The front arms of a folding drone each start with a short fixed beam. It runs from a clamp in the body to the hinge where the arm folds, and the motor's leads and a spray hose go through it.

Measured along the beam from its inner end:
- Clamp: 30 mm bore, from 0 to 48 mm, with 4 mm pegs at 24 mm, above and below.
- Hinge: 30 mm bore, from 90 to 137 mm, with 4 mm rivets at 128.5 mm, above and below. Pegs and rivets together keep the rotor upright.
- Load: 100 N upward at the rotor, 481 mm out.
- Leads and hose lie in a twist that needs 26.5 mm of clear width.
- Outdoors, with pesticide and washing.
- As light as the load allows; 2,000 a year.

Two 30 mm bores and a 26.5 mm passage leave room for a thin round tube and little else. I take drawn 7075-T6 tube, 30 x 1.2 mm. Its 27.6 mm bore clears the twist by about 0.5 mm all round.

The bending is greatest at the clamp's mouth: 100 N x 433 mm = 43 N m. On a section modulus of 752 mm³ that makes 58 MPa. At the rivet holes the moment is 35 N m and the modulus drops to about 616 mm³, so the nominal stress is again 57 MPa. Even three times that at a hole's edge stays well below yield.

The tube is sawn to 137 mm, so it fills both seats. Two 4.1 mm holes go straight through, at 24 and 128.5 mm. Drilled in the same direction, they carry the clamp's upright over to the hinge. Anodising protects the tube from the spray. It weighs about 42 g.

CAD program (build123d, mm):

```python
"""Front stub."""

import math
from build123d import *

DRAFT = 1
CLAMP_L = 48
PEG_HOLE = 4.1
TUBE_D, TUBE_BORE = 30, 27.6
FRONT_STUB = 42
RIVET_HOLE = 4.1
STUB_SEAT = 47
ROOT_RIVET_X = 38.5


def tan(degrees):
    return math.tan(math.radians(degrees))


def rod(d, start, end, end_d=None):
    """A cylinder, or with end_d a cone, between two points."""
    way = Vector(end) - Vector(start)
    plane = Plane(start, z_dir=way)
    return Solid.make_cone(d / 2, end_d / 2, way.length, plane) if end_d and end_d != d else Solid.make_cylinder(d / 2, way.length, plane)


def post(d, x, y, z0, z1, draft=DRAFT):
    """A round boss or core pin that is d across at z0 and narrows toward z1."""
    return rod(d, (x, y, z0), (x, y, z1), d - 2 * abs(z1 - z0) * tan(draft))


def make_tube(length):
    with BuildPart() as tube:
        with BuildSketch(Plane.YZ):
            Circle(TUBE_D / 2)
            Circle(TUBE_BORE / 2, mode=Mode.SUBTRACT)
        extrude(amount=length)
    return tube.part


free = FRONT_STUB

with BuildPart() as stub:
    add(make_tube(CLAMP_L + free + STUB_SEAT))
    add([post(d, x, 0, -TUBE_D, TUBE_D, 0) for d, x in ((PEG_HOLE, CLAMP_L / 2), (RIVET_HOLE, CLAMP_L + free + ROOT_RIVET_X))], mode=Mode.SUBTRACT)

result = stub.part
```
